The dust box of a cleaning robot is lifted out without touching a hose. Its pipes, like those of the dirty-water tank, plug down through a 2 mm shelf into sockets that stay behind, and the socket is what we need: four a robot, 1,200 a year.

With z = 0 on the shelf's underside and the pipe's axis as centre: the pipe is 28 mm outside and 24 mm inside, and ends at z = −20; outside, its last 2 mm taper to 26.4 mm. The shelf's hole is 29 mm. Two M4 screws come down through the shelf, 23 mm either side of the axis, and reach z = −8. Our stocked O-ring, 28 × 2.5 mm, shall seal the pipe. A suction hose of 28 mm bore pushes on from below and is held by a clip; the next stub's top is at z = −68, in line. Keep within 70 mm diameter. Vacuum reaches 8 kPa, the air is wet and dirty, and the pipe is plugged in daily by hand.

Everything but the screw holes is round, so the socket is turned from acetal bar. It slides well on the pipe, takes up little water and holds a thread.

The O-ring's groove is cut into the top face, 32.2 mm wide and 3.2 mm deep, and the shelf closes it. That spares an undercut, and the ring can be changed by taking off the socket. Between groove and pipe remain 2.1 mm for a 2.5 mm ring, a squeeze of 16%.

Below it a 28.4 mm seat guides the pipe down to a step at z = −21, 1 mm under the pipe's end. From there the bore is 24 mm, like the pipe's, so dirt finds hardly any ledge.

The 58 mm flange is 8 mm thick, the full reach of the two M4 screws. A 36 mm body runs down to z = −24, then a 28 mm tail with a tapered end takes the hose. It ends at z = −46, 22 mm above the next stub.

CAD program (CadQuery, mm):

```python
"""Hose socket."""

import cadquery as cq

SIDES = (1, -1)
SHELF_Z = 398
RISER = (28, 2)
SOCKET_Z, SOCKET_HOLES, SOCKET_D = (352, 374, 390), 23, (28, 36, 58)


def make_hose_socket():
    """It hangs under the shelf, which closes the groove of its O-ring 28 x 2.5."""
    (end, step, under), (tail, body, flange) = (z - SHELF_Z for z in SOCKET_Z), (d / 2 for d in SOCKET_D)
    seat, bore = RISER[0] / 2 + 0.2, RISER[0] / 2 - RISER[1]
    return (
        cq.Workplane("XZ")
        .polyline([
            (bore, end), (tail - 0.8, end), (tail, end + 3), (tail, step),
            (body, step), (body, under), (flange, under), (flange, 0),
            (16.1, 0), (16.1, -3.2), (seat, -3.2), (seat, step + 3), (bore, step + 3),
        ])
        .close()
        .revolve(360, (0, 0, 0), (0, 1, 0))
        .faces(">Z")
        .workplane(origin=(0, 0, 0))
        .pushPoints([(s * SOCKET_HOLES, 0) for s in SIDES])
        .hole(4, -under)
    )


result = make_hose_socket()
```
